We need the sheet for the stator of a six-pole servo motor: 240 to a motor, or 1,440,000 a year.

From the axis outwards: the rotor is 58.5 mm across and puts 0.65 T into the gap, at up to 100 Hz. Nine coils, each spanning 60°, are drawn in from the bore as loose 0.8 mm wires. A coil side has 56 wires, and a wedge 5.4 mm wide and 1 mm thick closes it in. The aluminium housing grips the stack in a 105 mm seat and should hold it by a light shrink fit when cold. A tube 4 mm across runs through the stack at 49.47 mm radius. Opposite it, a key 4 mm wide has its inner face at 49.7 mm radius and sets the stack's angle.

At this number only a progressive die makes sense. M400-50A, 0.5 mm thick, suits 100 Hz without the price of thinner sheet.

Nine coils have 18 sides, so there are 18 slots, one for each. The bore is 60 mm, which leaves a 0.75 mm air gap. The teeth are parallel and 5 mm wide: each gathers 10.5 mm of the bore, so it carries 0.65 × 10.5/5 = 1.4 T along its whole length. The slots widen outwards to a round bottom, and 7.5 mm of iron remains behind them. Their mouths are 2.4 mm, enough for the wires to pass, and the lips beside them hold the wedge.

The outside is 105.09 mm, for a shrink of 0.09 mm. The tube's 4.2 mm hole and the key's 4.04 mm notch both lie behind teeth, where the iron is deepest. The hole leaves a bridge of only 1 mm at the rim.

The part in FreeCAD (millimetres):

```python
"""Stator lamination."""

import math
import FreeCAD as App
import Part
from FreeCAD import Vector

STATOR_D = 105
STATOR_BORE = 60
SHEET_T = 0.5
SHRINK = 0.09
SLOTS = 18
STATOR_SLOT = dict(mouth=2.4, shoulder=31.5, tooth=5, centre=40.5)
STACK_KEY, STACK_KEY_R, KEY_PLAY = (4, 4, 20), 49.7, 0.04  # DIN 6885: it clocks the stack in the housing
HOUSING_BORE = 103
CONDUIT = (4, 3.4, 180)
GLUE = 0.03
CONDUIT_R, CONDUIT_HOLE = (HOUSING_BORE - CONDUIT[0]) / 2 - GLUE, CONDUIT[0] + 0.2  # the bore is turned, so that the conduit on it meets its hole in the stack

Z = Vector(0, 0, 1)


def tan(degrees):
    return math.tan(math.radians(degrees))


def polar(radius, degrees):
    return radius * math.cos(math.radians(degrees)), radius * math.sin(math.radians(degrees))


def slot_radius(slot):
    return slot["centre"] * math.sin(math.pi / SLOTS) - slot["tooth"] / 2


def slot_corner(slot, start):
    """Where a slot's flank begins at x = start, and where it runs into the round bottom."""
    half, radius = 180 / SLOTS, slot_radius(slot)
    x, y = polar(radius, 90 + half)
    return (start, y - (slot["centre"] + x - start) * tan(half)), (slot["centre"] + x, y)


def slot_shape(slot, start):
    """A round-bottomed slot between parallel teeth, along +X, with its mouth."""
    (x0, y0), (x1, y1) = slot_corner(slot, start)
    mouth_x, mouth_y = start - 3, slot["mouth"] / 2
    flanks = Part.makePolygon([
        Vector(x1, y1, 0),
        Vector(x0, y0, 0),
        Vector(x0, mouth_y, 0),
        Vector(mouth_x, mouth_y, 0),
        Vector(mouth_x, -mouth_y, 0),
        Vector(x0, -mouth_y, 0),
        Vector(x0, -y0, 0),
        Vector(x1, -y1, 0),
    ])
    bottom = Part.Arc(
        Vector(x1, -y1, 0),
        Vector(slot["centre"] + slot_radius(slot), 0, 0),
        Vector(x1, y1, 0),
    ).toShape()
    return Part.Face(Part.Wire(flanks.Edges + [bottom]))


def lamination_sheet(outside, bore, slot):
    # the seams lie where the key's notch and a slot's mouth cut them away
    sheet = Part.makeCylinder(outside / 2, SHEET_T).rotated(Vector(), Z, 180)
    sheet = sheet.cut(Part.makeCylinder(bore / 2, SHEET_T).rotated(Vector(), Z, 180 / SLOTS))
    cutter = slot_shape(slot, slot["shoulder"]).extrude(Vector(0, 0, SHEET_T))
    return sheet.cut([cutter.rotated(Vector(), Z, (i + 0.5) * 360 / SLOTS) for i in range(SLOTS)])


lamination = lamination_sheet(STATOR_D + SHRINK, STATOR_BORE, STATOR_SLOT)

# the way of the brake's leads
conduit_hole = Part.makeCylinder(CONDUIT_HOLE / 2, SHEET_T, Vector(CONDUIT_R, 0, 0))

key_width = STACK_KEY[0] + KEY_PLAY
key_notch = Part.makeBox(STACK_KEY[1], key_width, SHEET_T, Vector(-STACK_KEY_R - STACK_KEY[1], -key_width / 2, 0))

result = lamination.cut([conduit_hole, key_notch]).removeSplitter()
Part.show(result)
```
